Design the shaft that carries a small motor's rotor and turns a camera cradle directly. Heights are from the motor's mounting face, z toward the cradle.

- Two 8 x 16 x 5 mm bearings sit at z = −21 to −16 and z = 8 to 13. Allow 0.2 mm of end play.
- The rotor, a ring with a 10 mm bore, is bonded on between z = −14 and −4.
- An angle sensor behind the shaft reads a 6 x 3 mm magnet, which should stand 1 mm out of the shaft's end at z = −21.
- The cradle's cheek is 2 mm sheet from z = 18, with a 5.05 mm square hole. An M3 x 6 screw with a 0.8 mm washer holds it.

Peak torque is 0.25 N m, and the cradle must not slip or rattle. 200 a year, outdoors, dry.

The angle sensor rules out ordinary steel: stainless 303 is barely magnetic, so it doesn't draw off the magnet's field, and it turns well. The shaft is turned from both ends, its square milled and its seats ground.

The middle is 9.96 mm thick, which leaves a glue gap in the rotor's 10 mm bore. Its ends are the bearings' shoulders; the front one is at z = 7.8, for the 0.2 mm of play. Both bearing seats are 8 mm.

A pocket 2 mm deep takes the magnet and leaves 1 mm of it outside. Behind it a 5 mm bore runs to z = 4.8 and saves nearly 4 g.

The front end is a 5 mm square, cut from z = 18. It is 1.8 mm long, shorter than the cheek is thick, so the washer clamps the cheek on the shoulder and takes out the rattle. Peak torque presses its flats with about 17 MPa. The M3 hole is 7 mm deep, more than the screw can reach.

CAD program (OpenSCAD, mm):

```openscad
// Tilt shaft.

$fn = 96;
eps = 0.01;

M3 = 3;
LEAD_IN = 0.3;
BOND = 0.04;  // play of a bonded round seat
CASE_BORE_DEPTH = 16;
GIMBAL_BEARING = [8, 16, 5, 10.6];  // 688ZZ
ROTOR_SEAT_D = 10;
END_PLAY = 0.2;
ENCODER_MAGNET_D = 6;
MAGNET_SEAT = 2;
SHAFT_BORE = 5;
SHAFT_SOLID = 3;
YOKE_T = 6;
MOTOR_ARM_T = 4;
MOTOR_ARM_GAP = 4;
MOTOR_ARM_OFFSET = MOTOR_ARM_T + MOTOR_ARM_GAP;
CRADLE_GAP = 4;
DRIVE_FLATS = 5;
DRIVE_L = 1.8;
DRIVE_THREAD = 7;

SHAFT_TAIL_Z = -CASE_BORE_DEPTH - GIMBAL_BEARING[2];
DRIVE_Z = YOKE_T + CRADLE_GAP;
TILT_SHOULDER_Z = MOTOR_ARM_OFFSET - END_PLAY;

module gimbal_shaft(shoulder_z, end_z) {
    r = GIMBAL_BEARING[0] / 2;
    seat = (ROTOR_SEAT_D - BOND) / 2;
    pocket = (ENCODER_MAGNET_D + BOND) / 2;
    rotate_extrude()
        polygon([
            [0, shoulder_z - SHAFT_SOLID],
            [SHAFT_BORE / 2, shoulder_z - SHAFT_SOLID],
            [SHAFT_BORE / 2, SHAFT_TAIL_Z + MAGNET_SEAT],
            [pocket, SHAFT_TAIL_Z + MAGNET_SEAT],
            [pocket, SHAFT_TAIL_Z],
            [r - LEAD_IN, SHAFT_TAIL_Z],
            [r, SHAFT_TAIL_Z + LEAD_IN],
            [r, -CASE_BORE_DEPTH],
            [seat, -CASE_BORE_DEPTH],
            [seat, shoulder_z],
            [r, shoulder_z],
            [r, end_z - LEAD_IN],
            [r - LEAD_IN, end_z],
            [0, end_z]
        ]);
}

// Cuts a square and an M3 thread into the end of the shaft.
module cradle_drive(z) {
    translate([0, 0, z])
        for (a = [0:90:270])
            rotate([0, 0, a])
                translate([DRIVE_FLATS / 2, -DRIVE_FLATS, 0])
                    cube([DRIVE_FLATS, 2 * DRIVE_FLATS, 2 * DRIVE_L]);
    translate([0, 0, z + DRIVE_L - DRIVE_THREAD])
        cylinder(d = M3, h = DRIVE_THREAD + eps);
}

difference() {
    gimbal_shaft(TILT_SHOULDER_Z, MOTOR_ARM_OFFSET + DRIVE_Z + DRIVE_L);
    cradle_drive(MOTOR_ARM_OFFSET + DRIVE_Z);
}
```
